A tablet's cradle sits on a 17 mm steel ball, and this piece holds the ball in the cradle's seat so that the screen stays where a hand sets it. The ball's neck is 8 mm thick as far as 14 mm behind the ball's centre, where it widens, and must be free to swing 16° each way. The cradle's boss is 40 across, and its face lies 1 mm in front of the ball's centre. It has pilots for three 4.2 by 16 tapping screws, 14.5 from the centre and evenly spaced. The ball's neck is already fixed to its arm at assembly. Fingers tap the screen with about 5 N, 125 mm from the ball. Used outdoors; two needed a year.

The screen must not sink when tapped: 5 N at 125 mm is 0.6 N m. With a friction of 0.3 on an 8.5 mm radius, both sides of the ball must be squeezed with about 120 N, or 40 N a screw. Printed PA12 carries that easily, though its friction on steel has to be tried.

The cap is a disc 40 across and 5 thick, hollowed to the ball's own radius. It sits from 1 to 6 mm behind the ball's centre, so 2 mm stays open to the boss for the screws to draw up.

At its outer face the hollow is still 12 mm wide. That holds the ball and leaves the neck just enough room to swing 16°. The ball can't pass through, so a slot 8.6 wide runs from the middle to the rim, between two screws, and lets the cap on from the side.

CAD program (build123d, mm):

```python
"""Socket cap. Squeezes the ball into its seat; the slot lets it onto the ball's neck"""

import math
from build123d import *

X, Y, Z = Vector(1, 0, 0), Vector(0, 1, 0), Vector(0, 0, 1)
CLEAR = {3: 3.4, 4: 4.5, 5: 5.5, 6: 6.6, 8: 9}  # clearance holes by thread
BALL_D = 17
BALL_NECK_D = 8
SOCKET_D = 40
SOCKET_SCREW_R = 14.5
SOCKET_CAP_Z = (-6, -1)


def frame(origin, z=Z, x=None):
    """The place at origin whose z and x point the given ways."""
    return Location(Plane(origin=origin, z_dir=z, x_dir=x if x is not None else Y if abs(Vector(z).X) > 0.9 else X))


def ring(radius, count, first=0):
    """Points evenly spaced on a circle."""
    return [(radius * math.cos(a), radius * math.sin(a)) for a in (math.radians(first + k * 360 / count) for k in range(count))]


def block(x0, x1, y0, y1, z0, z1, mode=Mode.ADD):
    """A box between its faces, in the part being built."""
    with Locations(((x0 + x1) / 2, (y0 + y1) / 2, (z0 + z1) / 2)):
        Box(abs(x1 - x0), abs(y1 - y0), abs(z1 - z0), mode=mode)


def rods(d, starts, way, length, mode=Mode.ADD):
    """Round bosses from each start along a way, in the part being built."""
    with Locations(*[frame(start, way) for start in starts]):
        Cylinder(d / 2, length, align=(Align.CENTER, Align.CENTER, Align.MIN), mode=mode)


def holes(d, starts, way, depth):
    """Holes from each start along a way, in the part being built."""
    rods(d, starts, way, depth, Mode.SUBTRACT)


def on_xy(points, z=0):
    """Points of a plan at a height."""
    return [(x, y, z) for x, y in points]


SOCKET_SCREWS = ring(SOCKET_SCREW_R, 3, 90)

low, high = SOCKET_CAP_Z
with BuildPart() as cap:
    rods(SOCKET_D, [(0, 0, low)], Z, high - low)
    Sphere(BALL_D / 2, mode=Mode.SUBTRACT)
    block(-BALL_NECK_D / 2 - 0.3, BALL_NECK_D / 2 + 0.3, 0, -SOCKET_D, low, high, Mode.SUBTRACT)
    holes(CLEAR[4], on_xy(SOCKET_SCREWS, low), Z, high - low)

result = cap.part
```
